- Holds a switch's door shut by stopping a sprung latch bar that travels with the door. The door must latch by itself when pushed shut.
- Datums: the box's back, and the switch's centre line. The box's top wall has its inner face 111.1 mm above that line.
- The bar is 16 mm wide, lying 150 to 152.3 mm from the back, and its tip is 99 mm up. It can be drawn back 9 mm.
- The wall has two holes for M4 screws, 127 mm from the back, 20 and 38 mm to one side of the bar's middle. The door's lip covers the wall's outside from 155 mm on. The shut door's inner face is 168 mm from the back.
- Load: a 100 N pull at the upper eye of the door's handle puts 92 N on the bar, outward.
- 500 a year, indoors.

The screws must stay clear of the door's lip, while the bar is stopped nearer the door. So the part is an angle whose flange drops toward the back to reach the screws.

It is 2.28 mm S235, laser-cut, bent once and zinc plated. The upright side faces the bar edge-on, so the load runs in the plane of the sheet. Its tooth reaches down to 92 mm and overlaps the bar by 7 mm. Drawn back 9 mm, the bar clears it by 2 mm. The holding face is flat and 0.8 mm in front of the bar, so the door latches without being forced.

The tooth's front is a ramp that gives 8 mm over 13.4 mm of door travel, about 31 degrees, and pushes the bar back as the door shuts.

Clinch nuts in the flange let the screws go in from outside. The 92 N acts 29 mm from the middle of the pair, which are 18 mm apart, so the nearer screw takes 92 / 2 + 92 × 29 / 18 = 194 N.

The model, in build123d:

```python
"""Catch, in its place in the box.

x runs up from the switch's centre line, and z from the box's back toward the door.
y runs along the box from its right end, as one faces the door; the bar's middle is at y = 169.
"""

from build123d import *

WALL = 1.9
LINK = 2.28
CLINCH = 5.4  # hole for an M4 clinch nut
HEIGHT, LENGTH, DEPTH = 226, 552, 168
INNER = HEIGHT / 2 - WALL
SWITCH_Y = 169
LATCH_Z = 150
LATCH_BITE = 7
CATCH_X = 100
CATCH_SCREWS = [(189, 127), (207, 127)]


def bent(plane, points, t, radius=None):
    """Section of a bent strip: the points follow one face, and the metal lies to their left."""
    points = [Vector(p) for p in points]
    radii = radius if isinstance(radius, list) else [radius or t] * (len(points) - 2)
    lefts = [Vector(a.Y - b.Y, b.X - a.X).normalized() for a, b in zip(points, points[1:])]
    with BuildSketch(plane) as section:
        with BuildLine():
            for depth in (0, t):
                here = points[0] + lefts[0] * depth
                for corner, r, a, b in zip(points[1:], radii, lefts, lefts[1:]):
                    reach = r + t if a.cross(b).Z > 0 else -r
                    centre = corner + (a + b) * reach / (1 + a.dot(b))
                    arc = [centre + way * (depth - reach) for way in (a, (a + b).normalized(), b)]
                    Line(here, arc[0])
                    here = ThreePointArc(*arc) @ 1
                Line(here, points[-1] + lefts[-1] * depth)
            for end in (0, -1):
                Line(points[end], points[end] + lefts[end] * t)
        make_face()
    return section.sketch


def holes(places, d, plane=Plane.XY, depth=LENGTH):
    with Locations(plane), Locations(*places):
        Hole(d / 2, depth)


def outline(*points):
    return Polygon(*points, align=None)


y, hook, tip = SWITCH_Y - LINK / 2, LATCH_Z + LINK + 0.8, CATCH_X - 1 - LATCH_BITE
end, low = CATCH_SCREWS[1][0] + 9, CATCH_SCREWS[1][1] - 9
with BuildPart() as catch:
    extrude(bent(Plane.XY.offset(DEPTH - 16), [(CATCH_X, y), (INNER, y), (INNER, end)], LINK), 15, both=True)
    with Locations((INNER, end, low)):
        Box(LINK, 36, 30, align=(Align.MAX, Align.MAX, Align.MIN))
    with BuildSketch(Plane.XZ.offset(-y)):  # tooth with a ramp that pushes the bar back
        outline((CATCH_X, hook), (CATCH_X, DEPTH - 1), (tip, hook + 0.5), (tip, hook))
    extrude(amount=-LINK)
    holes(CATCH_SCREWS, CLINCH, Plane.YZ)

result = catch.part
```
